Design the shaft that joins propeller, rotor cap and bearings in a drone motor turning at 14,560 rpm. Heights are from the arm's top face.

- Two bearings of 5 mm bore occupy 0.5 to 5.5 mm and 18.7 to 23.7 mm. The shaft must slide into them from above.
- A 1 mm thick O-ring lies on the upper bearing's inner ring, which is 6.9 mm across. Press it down by 0.2 mm.
- The rotor cap, 5 mm bore, spans 26 to 30.5 mm and must run true.
- The propeller hub, 5 mm bore and 8 mm high, stands on the cap under an M5 lock nut up to 7 mm high. The nut must clamp hub and cap with about 900 N.
- An M3 screw with a 0.5 mm washer holds the lower end and takes 45 N of thrust.
- Dry outdoor use.

Bearing fits and true running call for a ground shaft. I turn it from 420 stainless, harden it and grind it. The steel takes a hard surface and resists damp.

The journal is 4.99 mm, so it slides through the bearings. Above them a 6.8 mm collar runs from 24.5 to 26 mm. Its lower face squeezes the O-ring to 0.8 mm, and it is narrower than the bearing's inner ring, so it cannot rub on anything fixed. Its upper face carries the cap.

The cap's seat is 5.02 mm, a light press that only centres it. The nut does the holding: 900 N on the M5 thread's stress area of about 14 mm² is 64 MPa. The M5 thread covers the top 11.5 mm and starts inside the hub, so the nut always tightens on the hub and not on the thread's end.

The lower end is tapped M3, 6.5 mm deep, and the shaft ends level with the lower bearing's face, so the washer draws tight on steel.

The model, in build123d:

```python
"""Motor shaft."""

import math
from build123d import *

M3_CORE, DRILL_POINT = 2.5, 118
BEARING_BORE = 5
JOURNAL_D = BEARING_BORE - 0.01
TUBE_TOP = 23.7
LOW_BEARING_Z = 0.5
RING_Z = 7
RING_H = 19
SHAFT_PRESS = 0.02
LEAD_IN = 0.3
COLLAR_D, CORD, CORD_SQUEEZE = 6.8, 1, 0.2
COLLAR_Z = TUBE_TOP + CORD - CORD_SQUEEZE
SEAT_Z = 30.5
CAP_Z = RING_Z + RING_H
SHAFT_FROM, SHAFT_TOP, SHAFT_THREAD, SHANK_D, END_THREAD, END_DRILL = LOW_BEARING_Z, 46.5, 11.5, 4.98, 6.5, 9.5


def outline(corners, plane=Plane.XY):
    """The face inside corners (x, y, radius)."""
    with BuildSketch(plane) as sketch:
        with BuildLine():
            FilletPolyline([c[:2] for c in corners], radius=[c[2] if len(c) > 2 else 0 for c in corners], close=True)
        make_face()
    face = sketch.sketch.face()
    return face if face.normal_at().dot(plane.z_dir) > 0 else -face


def section(points):
    """Half of a round piece, as (radius, z)."""
    return outline(points, Plane.XZ)


def point_length(d):
    return d / 2 / math.tan(math.radians(DRILL_POINT / 2))


def tapped_end(z, way, thread, drilled):
    """The inner line of an M3 hole from the face at z, to its drill's point."""
    return [(1.5 + 0.2, z), (1.5, z + way * 0.2), (1.5, z + way * thread), (M3_CORE / 2, z + way * thread),
            (M3_CORE / 2, z + way * drilled), (0, z + way * (drilled + point_length(M3_CORE)))]


journal, seat, c = JOURNAL_D / 2, (BEARING_BORE + SHAFT_PRESS) / 2, LEAD_IN
with BuildPart() as shaft:
    revolve(section([(journal - c, SHAFT_FROM), (journal, SHAFT_FROM + c), (journal, COLLAR_Z), (COLLAR_D / 2, COLLAR_Z), (COLLAR_D / 2, CAP_Z), (seat, CAP_Z),
                     (seat, SEAT_Z - 0.5), (SHANK_D / 2, SEAT_Z - 0.2), (SHANK_D / 2, SHAFT_TOP - SHAFT_THREAD), (2.5, SHAFT_TOP - SHAFT_THREAD),
                     (2.5, SHAFT_TOP - 0.5), (2, SHAFT_TOP), (1, SHAFT_TOP), (0, SHAFT_TOP - 1 / math.tan(math.radians(30))),
                     *tapped_end(SHAFT_FROM, 1, END_THREAD, END_DRILL)[::-1]]))

result = shaft.part
```
